Design the panel that closes the back of a ball launcher's base and carries the frame of its net; 4,000 a year. From the floor, centre line and outer face, a ball well lies 18 mm inside and takes 4.2 mm screws at (±77, 131), where its bosses come to 9 mm, and (±108, 191). Two trays turn about (±108, 191) on holes of 8.8 mm, in ears that lie 13 to 17 mm inside, and need a stop when folded to 5.2° inward of upright, where a tail on each runs 45 mm past its hinge, with its outer edge 10 mm from the axis. Two loose plates, 3.4 mm thick, are stored on edge under the well at x = ±149, from 25 mm up, with their ends 23 mm inside. A plastic hub lies on the outer face, with 4.2 mm screws at (±60, 198) and (±27, 187), and the stub of its gate, up to 0.6 mm high, at (0, 198). Its upright 12 mm tube stands 18 mm outside the face, and its tail needs a 4.2 mm screw at height 140. A player's pull on the net draws that tail outward with 120 N.

The panel joins many neighbours at fixed places, so I mould it in ABS with every seat in one piece. The wall is 4 mm with a rim 12 mm deep, open to the inside, so all of it draws one way.

Each tray turns on a hollow journal of 8.4 mm, and the screw through it ties panel and well together. Hollow blocks beside the journals stop the folded trays' tails. Pairs of ribs leave slots of 3.8 mm for the loose plates.

The tube's near side is 12 mm outside the face. A raised band, 10 mm high, brings the panel out to it, so the screw's boss stands only 2 mm proud and the screw still has 14 mm of hole. That suits the 120 N pull. The hub would flex a plain wall, so two upright ribs at x = ±52 and a cross rib at 175 mm stiffen it there. Flanges under the feet spread the load on the floor.

The part in CadQuery (millimetres):

```python
"""Rear panel."""

import math
import cadquery as cq

DRAFT = 0.6
PILOT = {2.2: 1.7, 2.9: 2.3, 4.2: 3.3}  # cored holes for ISO 7049 tapping screws
CLEAR = {2.2: 2.6, 2.9: 3.3, 4.2: 4.6}
BOSS = {2.2: 5, 2.9: 6.4, 4.2: 9}
DIMPLE = 0.6
HUB_GATE = (0, 198)
BASE_DEPTH, BASE_HEIGHT, BASE_WALL = 220, 207, 4
FOOT_X, TOP_X, ARCH_Z = 166, 158, 22
PANEL_RIM, BAND = 12, 10
RECESS_Y = 9
WELL_Y = 18
WELL_SCREW = (77, 131)
SOLE = (138, FOOT_X + 1.5, 2.6)  # the flange under each foot: from, to, high
DAM_X = 149
DAM_Z = 25
TRAY_X, TRAY_Z, TRAY_RISE, TRAY_FOLD = 108, 191, 5.2, 90
TAIL_L, TAIL_LOW = 45, -10  # each ear runs on behind the hinge, to a stop on the panel
TUBE_Y = 238
TUBE_D = 12
HUB_SCREWS = [(s * x, z) for s in (-1, 1) for x, z in ((60, 198), (27, 187))]
TAIL_SCREW = 140  # the height of the screw that holds the centre tube's tail on the rear panel


def tan(a):
    return math.tan(math.radians(a))


def both(half):
    """A symmetric outline from its right half."""
    return list(half) + [(-c[0], *c[1:]) for c in reversed(half) if c[0]]


def rect(u0, u1, v0, v1, r=0):
    return [(u0, v0, r), (u1, v0, r), (u1, v1, r), (u0, v1, r)]


def strip(path, width):
    """The outline of a wall along a path of (u, v)."""
    points, sides = [cq.Vector(*c) for c in path], ([], [])
    for k, p in enumerate(points):
        a = (p - points[k - 1] if k else points[1] - p).normalized()
        b = (points[k + 1] - p).normalized() if k + 1 < len(points) else a
        out = cq.Vector(-(a + b).y, (a + b).x) * (width / 2 / (1 + a.dot(b)))
        for side, q in zip(sides, (p + out, p - out)):
            side.append((q.x, q.y, 0))
    return sides[0] + sides[1][::-1]


def outline(y, corners, inset=0):
    """A closed line at y through corners (u, v, radius), set in by inset."""
    points = [cq.Vector(c[0], c[1]) for c in corners]
    hand = math.copysign(1, sum(p.cross(q).z for p, q in zip(points, points[1:] + points[:1])))
    turns = []
    for k, (c, p) in enumerate(zip(corners, points)):
        a = (p - points[k - 1]).normalized()
        b = (points[(k + 1) % len(points)] - p).normalized()
        p = p + cq.Vector(-(a + b).y, (a + b).x) * (hand * inset / (1 + a.dot(b)))
        r = max(c[2] - inset * math.copysign(1, a.cross(b).z * hand), 0.3) if c[2] else 0
        half = a.getAngle(b) / 2
        start, end = p - a * (r * math.tan(half)), p + b * (r * math.tan(half))
        mid = p + (b - a).normalized() * (r * (1 / math.cos(half) - 1))
        turns.append((start, mid, end, r))
    line = cq.Workplane("XZ", origin=(0, y, 0)).moveTo(turns[0][0].x, turns[0][0].y)
    for (_, mid, end, r), after in zip(turns, turns[1:] + turns[:1]):
        if r:
            line = line.threePointArc(mid, end)
        line = line.lineTo(after[0].x, after[0].y)
    return line.close().val()


def prism(corners, a, b, inset=0, draft=DRAFT):
    """An outline at y = a, extruded to y = b with draft."""
    ends = [outline(a, corners, inset), outline(b, corners, inset + abs(b - a) * tan(draft))]
    return cq.Workplane(obj=cq.Solid.makeLoft(ends, True))


def rods(spots, d, a, b, draft=0):
    """Cylinders from y = a to y = b; with draft, cones."""
    length, way = abs(b - a), cq.Vector(0, math.copysign(1, b - a), 0)
    solids = []
    for x, z in spots:
        start = cq.Vector(x, a, z)
        if draft:
            solids.append(cq.Solid.makeCone(d / 2, d / 2 - length * tan(draft), length, start, way))
        else:
            solids.append(cq.Solid.makeCylinder(d / 2, length, start, way))
    return cq.Compound.makeCompound(solids)


def pair(u, v):
    return [(-u, v), (u, v)]


FEET = [(129, ARCH_Z, 12), (140, 0, 4), (FOOT_X, 0, 4), (TOP_X, BASE_HEIGHT, 4)]


def panel_fittings(panel):
    """Soles, tray journals and stops, screw wells, and the slots for the loose plates (dams)."""
    for s in (-1, 1):
        panel = panel.union(prism(rect(s * SOLE[0], s * SOLE[1], 0, SOLE[2], 0.8), PANEL_RIM, -1.5))
        slot = [(s * (DAM_X - 3.2), 126), (s * (DAM_X - 3.2), DAM_Z - 1.1), (s * (DAM_X + 3.2), DAM_Z - 1.1), (s * (DAM_X + 3.2), 126)]
        panel = panel.union(prism(strip(slot, 2.6), BASE_WALL, WELL_Y + 8))
        for path in ([(s * 100, ARCH_Z + 1), (s * 100, 165)], [(s * 60, 70), (s * (DAM_X - 3.2), 70)]):
            panel = panel.union(prism(strip(path, 1.8), BASE_WALL, PANEL_RIM - 2))
    wells, journals = pair(*WELL_SCREW), pair(TRAY_X, TRAY_Z)
    panel = (
        panel.union(rods(wells, 19, BASE_WALL, RECESS_Y, DRAFT))
        .cut(rods(wells, 14, 0, 6, draft=1))
        .cut(rods(wells, CLEAR[4.2], 6, RECESS_Y))
        .union(rods(journals, 11, BASE_WALL, PANEL_RIM + 0.6, DRAFT))
        .union(rods(journals, 8.4, PANEL_RIM + 0.6, WELL_Y, DRAFT))
        .cut(rods(journals, 8.8, 0, 1.5))
        .cut(rods(journals, CLEAR[4.2] + 0.3, 1.5, WELL_Y, DRAFT))
    )
    stop = [(*on_tray(x, z, TRAY_FOLD), r) for x, z, r in rect(1 - TAIL_L, 15 - TAIL_L, TAIL_LOW - 16, TAIL_LOW + 0.05, 3)]
    for s in (-1, 1):  # the tails of the folded trays bear on these
        side = [(s * x, z, r) for x, z, r in stop]
        panel = panel.union(prism(side, BASE_WALL, WELL_Y - 1))
        panel = panel.cut(prism(side, WELL_Y - 1, BASE_WALL, inset=2.4))
    return panel


def make_rear_panel():
    edge = both(FEET)
    band = rect(-48, 48, ARCH_Z + 1.8, 166, 4)
    panel = (
        prism(edge, PANEL_RIM, 0).faces("<Y").edges().fillet(1.5)
        .cut(prism(edge, PANEL_RIM, BASE_WALL, inset=3))
        .union(prism(band, 0, -BAND, draft=4).faces("<Y").edges().fillet(1.5))
        .cut(prism(band, BASE_WALL, BASE_WALL - BAND, inset=3, draft=4))
    )
    panel = panel_fittings(panel)
    for path in [[(x, 70), (x, BASE_HEIGHT - 2)] for x in (-52, 52)] + [pair(96, 175)]:  # they stiffen it behind the hub
        panel = panel.union(prism(strip(path, 2.2), BASE_WALL, PANEL_RIM - 0.5))
    seat = BASE_DEPTH - TUBE_Y + TUBE_D / 2
    tail = [(0, TAIL_SCREW)]
    return (
        panel.union(rods(tail, BOSS[4.2] + 0.6, 2 - BAND, seat, DRAFT))
        .union(rods(tail, BOSS[4.2] + 0.6, 2 - BAND, 2, DRAFT))
        .cut(rods(tail, PILOT[4.2] + 0.08, seat, 2, draft=0.52))
        .cut(rods(HUB_SCREWS, CLEAR[4.2], 0, BASE_WALL))
        .cut(rods([HUB_GATE], 6, 0, DIMPLE, draft=15))
    )


def on_tray(x, z, fold=0):
    """Where a point of the right tray lies, open or folded by an angle: (x, z) in the product."""
    hinge = cq.Location((TRAY_X, 0, TRAY_Z), (0, 1, 0), -TRAY_RISE - fold)
    at = (hinge * cq.Location((x, 0, z))).toTuple()[0]
    return at[0], at[2]


result = make_rear_panel()
```
